Spilled solvent from a row of reagent bottles drains through holes above into a drawer at the foot of a bench cabinet. The drawer slides on the cabinet floor in an opening 740 mm wide and 48.5 mm high, and stops against a wall 146 mm behind the chord of its curved front. That front is a separate 1.5 mm steel strip, bowed forward 58 mm in the middle to an outer radius of 1,209 mm, and it closes the pan's front. A 10 mm guide rod is screwed to the middle of the pan's back with an M4 screw, 34.5 mm above the floor. The pan must hold 2 L; 60 are built a year.

Two litres is little for such a wide drawer. The floor covers about 0.134 m², so the liquid stands only 15 mm deep, well below the rod's screw hole, whose lower edge is some 31 mm above the pan's inner floor.

I fold the pan from 1.5 mm DC01 sheet and weld its corners tight, then weld on the front strip and powder coat the two together. At this volume a drawing tool is not worth buying.

The pan is 737.6 mm wide and its walls are 47.3 mm high. That leaves 1.2 mm on each side and above, so it slides without catching on the coating. The back wall stands exactly 146 mm behind the chord and is the drawer's stop.

The front has no folded wall. The floor's edge is cut to an arc 1.5 mm behind the outer face of the bowed strip, so the strip lies against it for welding. This seam must be tight too, along the whole edge of the floor and up both side walls, or the solvent runs out at the front; stitches won't do. The side walls end 2 mm short of the strip, and the weld has to fill that gap. A 4.5 mm hole in the back takes the rod's screw.

The model, in CadQuery:

```python
"""Drawer pan."""

import math
import cadquery as cq

T = 1.5  # cabinet sheet, also the inside radius of its bends
BEND = 2 * T  # outside radius
CLEAR = {3: 3.4, 4: 4.5, 5: 5.5, 6: 6.6}  # ISO 273 clearance holes
HALF = 406
FOOT = 8
FLOOR = FOOT + T
POST = 36
INNER = HALF - POST  # half the width between the posts
STEP = 54  # the chord of the drawer's front lies so far behind the cabinet's front, from which BULKHEAD_Y counts
APRON_Z = 58
TRAY_BOW = 58
BULKHEAD_Y = 200
DRAWER_PLAY = 1.2
DRAWER_ROD_Z = 44


def bow_radius(sag):
    return (INNER**2 + sag**2) / (2 * sag)


def bow_y(x, sag, behind=0):
    """Where a curved front, or a face so far behind it, lies at x; its ends are at y = 0."""
    r = bow_radius(sag)
    return r - sag - math.sqrt((r - behind) ** 2 - x**2)


def block(width, start, end, bottom, top):
    """A box centred on x = 0, from start to end in y and from bottom to top in z."""
    return cq.Workplane(origin=(0, start, bottom)).box(
        width, end - start, top - bottom, centered=(True, False, False)
    )


x, back = INNER - DRAWER_PLAY, BULKHEAD_Y - STEP
half = x - BEND
height = APRON_Z - FLOOR - DRAWER_PLAY

# floor, with its front edge behind the rolled strip
floor = (
    cq.Workplane("XY")
    .moveTo(-half, bow_y(half, TRAY_BOW, T))
    .threePointArc((0, bow_y(0, TRAY_BOW, T)), (half, bow_y(half, TRAY_BOW, T)))
    .lineTo(half, back - BEND)
    .lineTo(-half, back - BEND)
    .close()
    .extrude(T)
)

# sides, bent up from the floor
sides = (
    block(2 * x, BEND, back - BEND, 0, height)
    .edges("|Y and <Z")
    .fillet(BEND)
    .cut(block(2 * (x - T), BEND, back - BEND, T, height).edges("|Y and <Z").fillet(T))
)

# back, bent up from the floor
rear = (
    block(2 * half, back - 20, back, 0, height)
    .edges(">Y and <Z")
    .fillet(BEND)
    .cut(block(2 * half, back - 20, back - T, T, height).edges(">Y and <Z").fillet(T))
)

rod_hole = (
    cq.Workplane("XZ", origin=(0, back, DRAWER_ROD_Z - FLOOR))
    .circle(CLEAR[4] / 2)
    .extrude(T)
)

result = floor.union(sides).union(rear).cut(rod_hole)
```
